Distances are in mm behind the open mouth.

- **Purpose:** the outgoing port of a solar branch connector. It surrounds a live pin, and guides, seals and latches a cable plug.
- **Cable plug:** its shoulder stops at the mouth. Nose up to 8.0 across, 22.5 long. Collar 9.4 x 4.8; seal ring 10.4 across, its middle 2.7 deep, cord 1.46 on a 7.45 groove, to be squeezed 15 to 25%.
- **Its latch:** two opposite arms, 10.4 long, 5.5 wide. Barb backs 7.3 deep, tops 8.6 from the axis; inner sides 6.75 from it. They may bend in 1.0 at most. A key must reach the barbs.
- **Pin contact:** enters from behind; 5.3 across up to 24.2 deep, coned to 4 at 23, ending 11.5 deep. A collar 8.85 x 2 has its front face 29.4 deep.
- **Body:** polycarbonate, moulded on later; its barrel, 15.7 across, ends 36.4 deep. A live bar lies 51.85 deep.
- **Duty:** 89 N pull, 1,000 V DC, outdoors, -40 to +85 °C.
- **Quantity:** 50,000 yearly. Moulds have no lifters.

The cable plug sets the front. A 9.7 mouth squeezes its ring by 23%, and a lead-in opening to 10.6 lets the 10.4 ring enter without being cut. A cone then gathers the nose into four lands 8.1 apart; between them the bore is drafted.

The latch slots run from 5.8 to 8.0 off the axis. Their outer walls bend the arms 0.6, and their inner walls stop them at 0.95. The catches are 7.0 deep, which leaves at least 0.3 of axial play. Each slot ends in a notch open to the side, where the key reaches the barb. The mould's halves form the notches and a slide forms the slots, so no lifter is needed.

The piece is injection moulded in PC V0, to fuse with the body. Its tail is 12 across and 13.5 long, with three fins against pull and two keys against twist. The 9 mm core ends in a seat for the contact's collar. Behind the notches, pockets thin the 11 mm block to a 2 mm web.

The model, in CadQuery:

```python
"""Receptacle housing. x runs from the back of the flange toward the open mouth, which is at 36.4."""

from math import radians, sqrt, tan
import cadquery as cq

DRAFT = 1
CORE_DRAFT = 0.5
HOUSING_D = 18.8  # across the flange and the block's round sides
FLATS = 11
SLEEVE_D = 12  # round the bore
HUB_D = 13
FLANGE_END, CONE_END, HUB_END, SLEEVE_START = 1.4, 6.6, 9.8, 10.8
POCKET_IN, POCKET_OUT = 4.4, 7.2
WEB = 2
EDGE = 0.3
FLANGE_DRAFT = 2  # on its back
SPIGOT_D, SPIGOT_L = 12, 13.5
FINS, FIN_H = (2, 4, 6), 0.4  # rings that take the pull; their sharp crests melt into the body and seal it
KEY_AT, KEY_L, KEY_W = 10, 5, 2  # two keys against twist, as high as the fins
CORE_D, CORE_END = 9, 7  # ends in the seat for a contact's stop collar
FUNNEL_D, FUNNEL_L = 10.2, 3  # leads the collar and the melt into the core
GUIDE_D = 5.35  # round the contact's shank
ARM_W = 5.5
RECEPTACLE_L = 36.4
RECEPTACLE_POCKETS = [(3.8, 11.6), (13.5, 22.2)]
MOUTH_D, MOUTH_L = 9.7, 5
LEAD_D, LEAD_L = 10.6, 1.2  # lead-in, wider than the mate's O-ring
BORE_D, BORE_WIDE, BORE_L, BORE_CONE = 8.1, 8.35, 23, 1.2
CATCH_AT, NOTCH_L, NOTCH_FLOOR, NOTCH_CHAMFER = 7, 5.2, 5.6, 1
SLOT_IN, SLOT_OUT, SLOT_W = 5.8, 8, ARM_W + 0.4  # the inner wall stops an arm 0.35 past its release
MARK_D, MARK_AT, MARK_Y, MARK_DEPTH = 3, 3.3, 5, 0.1
STOP_L = 2
PIN_CONE = 1.2


def lean(length, angle=CORE_DRAFT):
    """How far a face at this angle moves aside over a length."""
    return length * tan(radians(angle))


def turned(*points):
    """A solid of revolution about X through (x, diameter) points, closed along the axis."""
    sections = []
    for (x0, d0), (x1, d1) in zip(points, points[1:]):
        if x0 == x1:
            continue
        start, axis = cq.Vector(x0, 0, 0), cq.Vector(1, 0, 0)
        if d0 == d1:
            sections.append(cq.Solid.makeCylinder(d0 / 2, x1 - x0, start, axis))
        else:
            sections.append(cq.Solid.makeCone(d0 / 2, d1 / 2, x1 - x0, start, axis))
    solid = cq.Workplane(obj=sections[0])
    for section in sections[1:]:
        solid = solid.union(cq.Workplane(obj=section))
    return solid


def tail():
    """A housing's flange, and the finned and keyed spigot that the body is moulded over."""
    fins = [(side * FIN_H - x, SPIGOT_D + 2 * FIN_H * (side == 0)) for x in FINS[::-1] for side in (-1, 0, 1)]
    spigot = turned((-SPIGOT_L, SPIGOT_D - 2 * EDGE), (EDGE - SPIGOT_L, SPIGOT_D), *fins, (-EDGE, SPIGOT_D), (0, SPIGOT_D + 2 * EDGE),
                    (lean((HOUSING_D - SPIGOT_D) / 2, FLANGE_DRAFT), HOUSING_D), (FLANGE_END, HOUSING_D))
    keys = cq.Workplane("XY", origin=(-KEY_AT, 0, 0)).box(KEY_L, SPIGOT_D + 2 * FIN_H, KEY_W)
    return spigot.union(keys)


def housing(length, pockets):
    """The pocketed block, cone and tail, still without their cores."""
    y, z = sqrt(HOUSING_D**2 - FLATS**2) / 2, FLATS / 2
    part = (
        cq.Workplane("YZ", origin=(FLANGE_END, 0, 0))
        .moveTo(-y, -z)
        .lineTo(y, -z)
        .threePointArc((HOUSING_D / 2, 0), (y, z))
        .lineTo(-y, z)
        .threePointArc((-HOUSING_D / 2, 0), (-y, -z))
        .close()
        .extrude(length - FLANGE_END)
        .faces(">X").edges("%CIRCLE").fillet(EDGE)
    )
    for x0, x1 in pockets:
        outline = cq.Sketch().rect(x1 - x0, POCKET_OUT - POCKET_IN).vertices().fillet(EDGE)
        pocket = (
            cq.Workplane("XY", origin=(0, 0, -FLATS / 2))
            .pushPoints([((x0 + x1) / 2, way * (POCKET_IN + POCKET_OUT) / 2) for way in (1, -1)])
            .placeSketch(outline)
            .extrude((FLATS - WEB) / 2, taper=DRAFT)
        )
        part = part.cut(pocket).cut(pocket.mirror("XY"))
    core = turned((FLANGE_END, HOUSING_D), (CONE_END, HUB_D), (HUB_END, HUB_D), (SLEEVE_START, SLEEVE_D), (length, SLEEVE_D))
    return part.union(core).union(tail())


def well():
    """The room in a housing behind the contact's stop collar, which the body fills."""
    throat, end = FUNNEL_L - SPIGOT_L, CORE_END - STOP_L
    return turned((-SPIGOT_L, FUNNEL_D), (throat, CORE_D + 2 * lean(end - throat)), (end, CORE_D))


def rear_core(end, seat):
    """The room through which a contact enters its housing: well, the stop collar's seat, drafted guide and its plain end."""
    guide = GUIDE_D + 2 * lean(end - seat - CORE_END)
    return well().union(turned((CORE_END - STOP_L, CORE_D), (CORE_END, CORE_D), (CORE_END, guide + 2 * EDGE), (CORE_END + EDGE, guide),
                               (end - seat, GUIDE_D), (end, GUIDE_D)))


def receptacle_cores():
    """The rooms for the pin and for the mating plug."""
    floor, step = RECEPTACLE_L - BORE_L, RECEPTACLE_L - MOUTH_L
    # Drafted bore; four narrow lands keep its size, guide the mate's nose and stop a finger
    front = turned((floor, BORE_D), (step, BORE_WIDE)).intersect(cq.Workplane("XY").box(2 * RECEPTACLE_L, BORE_D, BORE_D))
    # Cone that gathers the nose, sealing mouth and the lead-in for the mate's O-ring
    front = front.union(turned((step - BORE_CONE, BORE_D), (step, MOUTH_D), (RECEPTACLE_L - LEAD_L, MOUTH_D), (RECEPTACLE_L, LEAD_D)))
    # Slots for the mate's latch arms
    grow = 2 * lean(CATCH_AT)
    slots = (
        cq.Workplane("YZ", origin=(RECEPTACLE_L - CATCH_AT, 0, 0))
        .center((SLOT_IN + SLOT_OUT) / 2, 0)
        .rect(SLOT_OUT - SLOT_IN, SLOT_W)
        .workplane(offset=CATCH_AT)
        .rect(SLOT_OUT - SLOT_IN + grow, SLOT_W + grow)
        .loft(ruled=True)
        .mirror("XZ", union=True)
    )
    return rear_core(floor, PIN_CONE), front.union(slots)


def notch_outline(grow):
    """A notch's outline, with its floor, sides and chamfers moved out by this much."""
    half, rim = NOTCH_L / 2, HOUSING_D / 2
    side = [(half + grow, NOTCH_FLOOR - grow), (half + grow, rim - NOTCH_CHAMFER - grow * (sqrt(2) - 1)),
            (half + 2 * NOTCH_CHAMFER + grow * sqrt(2), rim + NOTCH_CHAMFER)]
    return side + [(-x, y) for x, y in side[::-1]]


receptacle = housing(RECEPTACLE_L, RECEPTACLE_POCKETS)

# Notches, where the barbs catch and the key reaches them
notches = (
    cq.Workplane("XY", origin=(RECEPTACLE_L - CATCH_AT - NOTCH_L / 2, 0, 0))
    .polyline(notch_outline(0)).close()
    .workplane(offset=SLEEVE_D / 2)
    .polyline(notch_outline(lean(SLEEVE_D / 2))).close()
    .loft(ruled=True)
    .mirror("XY", union=True)
    .mirror("XZ", union=True)
)
receptacle = receptacle.cut(notches)

# Two shallow round marks near the mouth
marks = (
    cq.Workplane("XY", origin=(RECEPTACLE_L - MARK_AT, 0, FLATS / 2))
    .pushPoints([(0, MARK_Y), (0, -MARK_Y)])
    .circle(MARK_D / 2)
    .extrude(MARK_DEPTH, both=True)
)
receptacle = receptacle.cut(marks)

for core in receptacle_cores():
    receptacle = receptacle.cut(core)

result = receptacle
```
